We want a case for the removable battery of a toy that runs on water. It comes in two parts that close round the cell for good, and the two should be one and the same part if you can manage it. That makes 100,000 a year.

Datum: the case's front tip, on its mid-plane, y toward the rear.
- Inside: a pouch cell 25 x 42 x 8 mm that may swell by 0.8 mm, and a BT3.0 plug behind the tip, with a body 8 x 3.2 x 4 mm and a nose 6.4 x 2.6 mm that sticks out forward. A key on the nose lets it into its socket one way up only.
- Outside: a channel 27.4 mm wide and 10.5 mm high, with stops at y = 5.15. Ahead of them two sprung arms leave 17.2 mm between them, and their barbs reach in to x = ±8.0 at y = 2.6.
- The craft's rear wall is at y = 40. A silicone seal in it presses on the case all round and reaches back to y = 41. Wet fingers pull the case out from there against 15 N.

Two like halves mean that each one, turned over about its long axis, must fit itself. So a peg on one side of the front faces a hole on the other, 6.3 mm either side of the middle. The closed case fits the channel either way up, so it is the plug's key that keeps the cell from being connected in reverse. The seam is welded by ultrasound. Its energy director, 0.4 mm high and of 60°, runs along one side only, and the second half brings the other side of the ring.

PP welds to itself and stands drops. The wall is 0.75 mm, which makes the closed case 27.1 x 10.3 mm outside, with 8.8 mm of height inside for the swollen cell. The mould parts at the seam.

The front narrows to a 17 mm snout between the arms, with a groove 0.6 mm deep in each side for the barbs. Ribs trap the plug's body against the front wall. The wall takes the pull and the ribs take the push, so neither reaches its wires. Each rib ends at x = 5, just past the plug's edge at x = 4. If it ran on to x = 6.3, it would pass the round boss of the peg or the hole with a gap of only 0.08 to 0.15 mm, which is too thin for the mould's steel. Ending at x = 5 leaves over 0.5 mm of steel. The case is 49.1 mm long and stands out 9 mm behind the wall, where three ridges on each side, 0.6 mm proud, give wet fingers a hold. They start at y = 42.1, clear of the seal.

CAD program (CadQuery, mm):

```python
"""Pack half. Turned over, it mates with itself, peg in hole; the seam is welded all round by ultrasound and shuts the plug in."""

from math import radians, tan
import cadquery as cq

RIB = 0.8
PACK_WALL = 0.75
DRAFT = 0.6
SLOPE = tan(radians(DRAFT))
SIDES = (1, -1)
CELL_W, CELL_L, CELL_T = 25, 42, 8
CELL_SWELL = 0.8
PACK_R = 1.6
SNOUT_W, SNOUT_L = 17, 5.2
PACK_W, PACK_L, PACK_H = CELL_W + 0.6 + 2 * PACK_WALL, SNOUT_L + CELL_L + 0.4 + 2 * PACK_WALL, CELL_T + CELL_SWELL + 2 * PACK_WALL
DETENT_Y = 2.6
DETENT_DEPTH = 0.6
PEG_X, PEG_D, PEG_L = 6.3, 1.2, 1.2
DIRECTOR_H, DIRECTOR_TIP, DIRECTOR_ANGLE = 0.4, 0.05, 60  # the seam's energy director, drawn as moulded: the weld melts it flat
RIDGE_COUNT, RIDGE_PITCH, RIDGE_PROUD = 3, 2.2, 0.6
SUPPLY_NOSE = (6.4, 2.6, 4)
SUPPLY_PLUG_L = 3.2


def turned(points):
    """A solid of revolution about z, from its (r, z) outline."""
    return cq.Workplane("XZ").polyline(points).close().revolve(360, (0, 0, 0), (0, 1, 0))


def rib(x0, x1, y0, y1, tip, root):
    """A rib of this size at its tip, which thickens toward its root by the draft."""
    width, length, grow = abs(x1 - x0), abs(y1 - y0), 2 * abs(root - tip) * SLOPE
    return (
        cq.Workplane("XY", origin=((x0 + x1) / 2, (y0 + y1) / 2, tip))
        .rect(width, length)
        .workplane(offset=root - tip)
        .rect(width + grow, length + grow)
        .loft()
    )


def pack_body(inset):
    """The upper half of the pack, or with an inset the room in it."""
    outline = (
        cq.Sketch()
        .rect(PACK_W - 2 * inset, PACK_L - SNOUT_L - 2 * inset)
        .vertices()
        .fillet(PACK_R - inset + 0.2)
    )
    block = (
        cq.Workplane("XY", origin=(0, (SNOUT_L + PACK_L) / 2, -inset))
        .placeSketch(outline)
        .extrude(PACK_H / 2, taper=DRAFT)
        .faces(">Z")
        .edges()
        .fillet(PACK_R - inset)
    )
    x = SNOUT_W / 2 - inset
    flank = DETENT_DEPTH * tan(radians(30))
    groove = [(x, DETENT_Y - 0.15 - flank), (x - DETENT_DEPTH, DETENT_Y - 0.15), (x - DETENT_DEPTH, DETENT_Y + 0.3), (x, DETENT_Y + 1.5)]
    half = [(x - DETENT_DEPTH, inset), (x - DETENT_DEPTH, SNOUT_L + 2)] if inset else [(x - 0.7, 0), (x, 1.2), *groove, (x, SNOUT_L + 2)]
    snout = (
        cq.Workplane("XY", origin=(0, 0, -inset))
        .polyline([*half, *[(-u, v) for u, v in half[::-1]]])
        .close()
        .extrude(PACK_H / 2 - PACK_R, taper=DRAFT)
    )
    return block.union(snout)


def director():
    """A ridge along the left side of the seam, from the middle of the grip to the plug's notch; the other half brings the right one."""
    t, foot = PACK_WALL / 2, DIRECTOR_TIP / 2 + DIRECTOR_H * tan(radians(DIRECTOR_ANGLE / 2))
    snout, side, corner = SNOUT_W / 2 - DETENT_DEPTH - t, PACK_W / 2 - t, PACK_R + 0.2 - t
    path = (
        cq.Workplane("XY")
        .moveTo(0, PACK_L - t)
        .lineTo(side - corner, PACK_L - t)
        .tangentArcPoint((corner, -corner))
        .lineTo(side, SNOUT_L + t + corner)
        .tangentArcPoint((-corner, -corner))
        .lineTo(snout + corner, SNOUT_L + t)
        .tangentArcPoint((-corner, -corner))
        .lineTo(snout, 2 * t)
        .tangentArcPoint((-t, -t))
        .lineTo(SUPPLY_NOSE[0] / 2 + t, t)
    )
    return (
        cq.Workplane("YZ", origin=(0, PACK_L - t, 0))
        .polyline([(-foot, 0), (-DIRECTOR_TIP / 2, -DIRECTOR_H), (DIRECTOR_TIP / 2, -DIRECTOR_H), (foot, 0)])
        .close()
        .sweep(path)
    )


roof, (nose_w, nose_h, _) = PACK_H / 2 - PACK_R - PACK_WALL / 2, SUPPLY_NOSE
half = pack_body(0)
for k in range(RIDGE_COUNT):
    y = PACK_L - PACK_R - 0.6 - k * RIDGE_PITCH
    half = half.union(rib(-PACK_W / 2 - RIDGE_PROUD, PACK_W / 2 + RIDGE_PROUD, y - RIB / 2, y + RIB / 2, PACK_H / 2 - PACK_R, 0))
half = half.cut(pack_body(PACK_WALL))

boss = turned([(0, 0), (PEG_D + 0.1, 0), (PEG_D + 0.15, roof), (0, roof)])
for side in SIDES:
    half = half.union(boss.translate((side * PEG_X, DETENT_Y, 0)))
peg = turned([(0, -PEG_L), (PEG_D / 2 - 0.25, -PEG_L), (PEG_D / 2 - 0.03, 0.3 - PEG_L), (PEG_D / 2 - 0.03, 0.1), (0, 0.1)])
half = half.union(peg.translate((PEG_X, DETENT_Y, 0)))
hole = turned([(0, 0), (PEG_D / 2 + 0.2, 0), (PEG_D / 2, 0.2), (PEG_D / 2, roof - PACK_WALL), (0, roof - PACK_WALL)])
half = half.cut(hole.translate((-PEG_X, DETENT_Y, 0)))

back = PACK_WALL + SUPPLY_PLUG_L + 0.1
half = half.union(rib(2.5, 5, back, back + PACK_WALL, 0.2, roof).mirror("YZ", union=True))  # they end short of the bosses, to leave steel between in the mould
half = half.cut(rib(-nose_w / 2 - 0.03, nose_w / 2 + 0.03, -1, 1, nose_h / 2 + 0.03, -1))
half = half.union(director())

result = half
```
